This part is the case of a small servo motor that must lift out of a robot joint as one unit. All z values run from the joint's gear seat toward the back.

In front, the housing has a 36 mm bore from z 23.5 and a face at z 30, with four M4 threads, open to the gear's side, on 64.5 mm at 45°. The way in is 72 mm wide, and 71.6 mm over the last 2 mm before the face. Eight M3 screw heads, 5.5 mm across and 3 high, the first at 22.5°, and a 3 mm pin at 0°, 2.5 mm high, stand on that face, on 44 mm. The screws hold the gear's spline, which has an O-ring against the housing inside their circle.

Inside come a 17 × 25 × 3 lip seal from z 24, a 17 × 26 × 5 bearing from z 28.5, and a 58 mm stator from z 37 to 54.7, with a keyway for a 3 mm pin at z 41 and 0°. A bearing shield closes the back at z 57, centred 2 mm deep in the 58 mm bore, with two M2.5 screws at 90° and 270° and a 3 mm pin at 180°, on 64.5 mm.

Gear grease must stay out of the motor. Torque 0.45 N m. 600 a year.

Bearing, stator and housing pilot must share one axis, so the case is turned from 6061-T6, with the holes milled and drilled afterwards.

Its outside is 71 mm, half a millimetre clear all round in the 72 mm way in, and 0.3 mm in the 71.6 mm recess at its end. With the 58 mm stator bore this leaves a 6.5 mm wall. Four 4.3 mm holes run down that wall, so long M4 screws hold the whole motor from the back, with 1.1 mm of metal either side of each.

The base sits at z = 30 over the eight screw heads, each in a 6 mm hole 3.5 mm deep. The 3 mm pin enters the base and fixes its angle.

Two seals stop the grease at the nose. The lip seal has its own seat in the nose. An O-ring with a 1.5 mm cord lies in a groove 1.2 mm deep on the pilot, squeezed by 20%. The holes for the heads and the pin run through the base into the motor, behind both seals. The gear's O-ring keeps the grease in the bore off them, but not what creeps round the spline's outside, so the eight screws must take sealant under their heads, and the pin where it leaves the face. The four M4 threads are open to that same grease, which could pass from them under the base to the holes, so the M4 screws must take thread lock that seals, of medium strength so that the motor still comes out. A radial hole at z = 41 takes the stator's pin.

The part in OpenSCAD (millimetres):

```openscad
// Motor carrier. The motor's case, sealed against the gear's grease. Its base goes over the heads of the spline's screws and on to its pin;
// four screws through its wall hold it, so the motor lifts out whole.

$fn = 96;
eps = 0.01;

PAD_Z = 30;
PILOT_D = 36;
LEAD = 0.5;
SPLINE_PCD = 44;
CLOCK_HOLE = 3.02;
CLOCK_DEPTH = 4.5;
STATOR_PIN_Z = 41;
PILOT_GROOVE_D = 33.6;
PILOT_GROOVE = 2;
PILOT_SEAL_Z = 26.5;
INPUT_SEAL_D = 25;
SMALL_SEAL_WIDTH = 3;
CARRIER_D = 71;
CARRIER_FOOT = 24;
CARRIER_BASE = 33.5;
CARRIER_TOP = 57;
CARRIER_HOLE = 4.3;
STATOR_D = 58;
STATOR_Z = 37;
BEARING_D = 26;
BEARING_LIP = 23.5;
BEARING_SEAT = BEARING_D + 0.02;
FRONT_BEARING_Z = 28.5;
MOTOR_PCD = 64.5;
SMALL_TAP = 7;
SMALL_DRILL = 8.5;
PITCH = 0.45;  // M2.5
HEAD_ROOM = 6;

module on_circle(pcd, count, start = 0) {
    for (k = [0 : count - 1])
        rotate([0, 0, start + 360 * k / count])
            translate([pcd / 2, 0, 0])
                children();
}

module turned(points) {
    rotate_extrude() polygon(points);
}

module sleeve(outer, bore, z0, z1) {
    turned([[bore / 2, z0], [outer / 2, z0], [outer / 2, z1], [bore / 2, z1]]);
}

// A blind hole down from z = 0, with the drill's point.
module drilled(d, depth, point = 140) {
    turned([[0, eps], [d / 2, eps], [d / 2, -depth], [0, -depth - d / 2 / tan(point / 2)]]);
}

module tapped(d, pitch, thread, depth, point = 140) {
    core = (d - pitch) / 2;
    turned([[0, eps], [d / 2, eps], [d / 2, -thread], [core, -thread], [core, -depth],
            [0, -depth - core / tan(point / 2)]]);
}

// A through hole's cutter, a little longer than z0 to z1.
module rod(d, z0, z1) {
    translate([0, 0, z0 - eps]) cylinder(d = d, h = z1 - z0 + 2 * eps);
}

CARRIER_OUTSIDE = [
    [PILOT_D / 2 - LEAD, CARRIER_FOOT],
    [PILOT_D / 2 - 0.015, CARRIER_FOOT + LEAD],
    [PILOT_D / 2 - 0.015, PAD_Z],
    [CARRIER_D / 2 - LEAD, PAD_Z],
    [CARRIER_D / 2, PAD_Z + LEAD],
    [CARRIER_D / 2, CARRIER_TOP]
];
CARRIER_BORE = [
    [STATOR_D / 2 + 0.3, CARRIER_TOP],
    [STATOR_D / 2, CARRIER_TOP - 0.3],
    [STATOR_D / 2, STATOR_Z],
    [STATOR_D / 2 - 2, STATOR_Z],
    [STATOR_D / 2 - 2, CARRIER_BASE],
    [BEARING_D / 2 + 0.3, CARRIER_BASE],
    [BEARING_SEAT / 2, CARRIER_BASE - 0.3],
    [BEARING_SEAT / 2, FRONT_BEARING_Z],
    [BEARING_LIP / 2, FRONT_BEARING_Z]
];
INPUT_SEAL_TOP = CARRIER_FOOT + SMALL_SEAL_WIDTH;
CARRIER_SEAL_SEAT = [
    [BEARING_LIP / 2, INPUT_SEAL_TOP],
    [INPUT_SEAL_D / 2, INPUT_SEAL_TOP],
    [INPUT_SEAL_D / 2, CARRIER_FOOT + LEAD],
    [INPUT_SEAL_D / 2 + LEAD, CARRIER_FOOT]
];

difference() {
    turned(concat(CARRIER_OUTSIDE, CARRIER_BORE, CARRIER_SEAL_SEAT), $fn = 192);

    sleeve(PILOT_D, PILOT_GROOVE_D, PILOT_SEAL_Z - PILOT_GROOVE / 2, PILOT_SEAL_Z + PILOT_GROOVE / 2, $fn = 192);

    on_circle(SPLINE_PCD, 8, 22.5) rod(HEAD_ROOM, PAD_Z, CARRIER_BASE);
    on_circle(SPLINE_PCD, 1) rod(CLOCK_HOLE, PAD_Z, CARRIER_BASE);
    on_circle(MOTOR_PCD, 4, 45) rod(CARRIER_HOLE, PAD_Z, CARRIER_TOP);

    translate([0, 0, CARRIER_TOP]) {
        on_circle(MOTOR_PCD, 2, 90) tapped(2.5, PITCH, SMALL_TAP, SMALL_DRILL);
        on_circle(MOTOR_PCD, 1, 180) drilled(CLOCK_HOLE, CLOCK_DEPTH);
    }

    translate([CARRIER_D / 2, 0, STATOR_PIN_Z])
        rotate([0, 90, 0])
            rod(CLOCK_HOLE, (STATOR_D - CARRIER_D) / 2 - 1, 0);
}
```
